A radiotherapy head closes its field in one direction with two opposed jaws (800 a year). Heights are below the supporting deck; distances are from the beam axis along the travel.

- The X-ray source is 470.5 mm above a level 47.5 mm below the deck. The raw beam is a cone with a slope of 0.245.
- Room: 5 to 95 mm below the deck.
- The jaw hangs on two rail blocks, ±125 mm to the sides. Their faces are 28 mm below the deck, each with two M5 threads 32 mm apart across the travel.
- The block centres travel from 36.5 to 186.5 mm.
- A ball nut with two M4 threads, 18 mm apart along the travel, sits 165 mm to one side at the same level, 13.5 mm further out than the blocks.
- Other pieces close the beam beyond 98 mm to each side.
- The field edge, projected 1,000 mm from the source, should open to 200 mm and cross the axis by 110 mm, equally sharp everywhere.
- The drive gives 500 N, in any attitude.

The jaw is an absorber that must hang from thin wings. I mill it from one block of tungsten alloy of 17 g/cm³: a body 200 wide, 60 thick and 182 long, with 15 mm wings out to ±182 mm for the rail blocks and nut.

The jaw hangs by six screws. For the rail blocks the wings have four through holes of 5.5 mm, 89.5 mm behind the tip and 109 and 141 mm to each side, and for the nut two of 4.5 mm, 94 and 112 mm behind the tip and 165 mm to the nut's side (+y in the model).

A flat front would be grazed by the beam at only one position. A round face of 135 mm radius always meets the edge ray as a tangent.

The tip lies 89.5 mm ahead of the block centres. Fully over, it stands 53 mm past the axis and the tail reaches 129 mm; the cone there is 123 mm in radius, so nothing leaks behind. The edge then crosses the axis by about 115 mm.

Fully open, the tip stands at 97 mm and the edge opens to 200 mm. This is why the blocks don't sit at the middle of the body: with the tip 3 mm further forward, the bulge of the face would limit the edge to 194 mm, 6 short of the wish.

It weighs about 44.5 kg, or 436 N, which leaves 64 N of what the drive gives for friction and starting. With a body 77 mm thick it would weigh 537 N, more than the drive can hold.

The beam is of 6 MV, and about 2% of it is allowed through. The 60 mm of alloy (0.075 per mm) let about 1% through. Steel (0.033 per mm) would let about 8% through at 77 mm, and 5% even if it filled the 90 mm of room. The edge ray touches the face at most 27 mm above or below its middle level, so a body that reaches 30 mm each way meets it everywhere. But the edge isn't equally sharp: fully open, only 3.5 mm of the body lie below that touch. Projected, and for a point source, the fall from 80% to 20% of the beam then takes about 2.4 mm, against 0.9 mm at the axis. A body set 5 mm lower, with the centre of the round face left where it is, would bring the 2.4 mm down to about 1.2 mm; the model doesn't have this yet.

The model, in FreeCAD:

```python
"""Jaw. The ray that bounds the field is a tangent of its round face, wherever it stands.

x runs back from the tip, and z down from the deck. DECK_H and JAW_H, of the deck's and the jaw's undersides, are heights over the plane 1,000 mm from the source.
"""

import FreeCAD as App
import Part
from FreeCAD import Vector

DECK_H = 577
JAW_H = 499.5
JAW_T = 60  # of tungsten alloy, 17 g/cm³: lets about 1% of the 6 MV beam through
JAW_L = 182
JAW_HALF = 100
JAW_FACE_R = 135
WING_HALF = 182
WING_T = 15
RAILS = {20: (20, 15.5, 28, 42, 50, 32, 5), 25: (23, 18, 33, 48, 59, 35, 6), "25 heavy": (23, 22, 36, 48, 84, 35, 6)}


def block(x, y, z):
    """A box between pairs of coordinates."""
    return Part.makeBox(x[1] - x[0], y[1] - y[0], z[1] - z[0], Vector(x[0], y[0], z[0]))


def both(half):
    return -half, half


WING_Z = (RAILS[20][2], RAILS[20][2] + WING_T)
JAW_Z = (DECK_H - JAW_H - JAW_T, DECK_H - JAW_H)
JAW_CENTRE = (JAW_FACE_R, sum(JAW_Z) / 2)
BLOCK_X, NUT_X = 89.5, 103  # middles of the rail blocks and of the ball nut

holes = []
for x, y, d in [*((BLOCK_X, y, 5.5) for y in (-141, -109, 109, 141)), *((NUT_X + u, 165, 4.5) for u in both(9))]:
    holes.append(Part.makeCylinder(d / 2, WING_T + 2, Vector(x, y, WING_Z[0] - 1)))

jaw = block((0, JAW_L), both(JAW_HALF), JAW_Z)
jaw = jaw.fuse(block((0, JAW_L), both(WING_HALF), WING_Z)).removeSplitter()
jaw = jaw.common(Part.makeCylinder(JAW_FACE_R, 2 * WING_HALF, Vector(JAW_CENTRE[0], -WING_HALF, JAW_CENTRE[1]), Vector(0, 1, 0)))
jaw = jaw.cut(holes).removeSplitter()

result = jaw
Part.show(result)
```
